Please design the wall that closes an electronics bay between two flat plates on a spraying drone. The machine is hosed down daily and works from -10 to 40 °C. We build 300 a year, one wall in each.

Take the centre of the circuit board, on the lower plate's top face, as datum, with y toward the tail. The upper plate is 50 mm above and presses on a 3 mm foam gasket that should end up 2 mm thick. Its opening is 140 x 88 mm, centred on the datum. The board is 80 x 92 mm and is fitted first. Two beams have inner faces at x ±92. The space ends at y 54 behind and at y -50 in front.

Cables leave sideways through round rubber seals for a 34 mm hole in a 2 mm wall, at y 0, z 25 on both sides. A stick-on membrane vent needs a 5 mm hole in front. The wall carries only the gasket's pressure.

The wall is one closed frame, 175 x 103 mm outside and 48 mm high, which leaves the gasket its 2 mm. It is 2 mm thick, as the cable seals need, and widens at the top to a 5 mm rim for the foam to sit on.

The holes in three sides would need moving cores in a mould. At 300 a year I print it in PA12 powder instead, standing as fitted.

Four ribs reach out to within 0.3 mm of the beams, so the wall centres itself between them when it is set down and needs no screws through the sealed floor. Its foot stands in a fillet of elastic sealant. Nothing guides it along y, where it has only 0.5 mm at each end, so it is set by hand with its back face at y 53.5 before the sealant cures. The corners are rounded to 8 mm, so the gasket follows them in one piece. The board clears the wall by at least 1.5 mm, so the wall goes straight down over it. The rim overhangs the board's front edge, but stays well above it, and is in the way only if the board is taken out later.

The model, in CadQuery:

```python
"""Bay wall. Stands in a fillet of elastic sealant on the floor plate, centred between the beams by four ribs.

The datum, the board's centre on the lower plate's top face, is at (0, -155, 0) here.
"""

import cadquery as cq

FORK_GAP = 50
BODY_HALF = 117
BEAM_W = 25
BEAM_PORT_D = 34
LEG_Y = 155
BAY_HALF, BAY_FRONT, BAY_BACK, BAY_WALL, BAY_RIM, BAY_CORNER, VENT_HOLE = 87.5, -204.5, -101.5, 2, 5, 8, 5
FOAM_GAP = 2


def bay_block(inset, height):
    """The sealed bay's rounded outline, inset and raised from the floor plate."""
    return (
        cq.Workplane("XY", origin=(0, (BAY_FRONT + BAY_BACK) / 2, 0))
        .box(
            2 * (BAY_HALF - inset),
            BAY_BACK - BAY_FRONT - 2 * inset,
            height,
            centered=(True, True, False),
        )
        .edges("|Z")
        .fillet(BAY_CORNER - inset)
    )


BAY_H, BAY_RIB_YS = FORK_GAP - FOAM_GAP, (-120, -179)

# The wall, with a wider rim at its top
wall = (
    bay_block(0, BAY_H)
    .cut(bay_block(BAY_WALL, BAY_H - BAY_WALL))
    .cut(bay_block(BAY_RIM, BAY_H))
)

rib_x = (BAY_HALF - 0.3 + BODY_HALF - BEAM_W) / 2
ribs = (
    cq.Workplane("XY")
    .pushPoints([(side * rib_x, y) for side in (1, -1) for y in BAY_RIB_YS])
    .box(BODY_HALF - BEAM_W - 0.3 - BAY_HALF, BAY_WALL, BAY_H, centered=(True, True, False))
)

beam_ports = (
    cq.Workplane("YZ", origin=(0, -LEG_Y, FORK_GAP / 2))
    .circle(BEAM_PORT_D / 2)
    .extrude(BODY_HALF, both=True)
)
vent = (
    cq.Workplane("XZ", origin=(0, BAY_FRONT, FORK_GAP / 2))
    .circle(VENT_HOLE / 2)
    .extrude(BAY_RIM, both=True)
)

result = wall.union(ribs).cut(beam_ports).cut(vent)
```
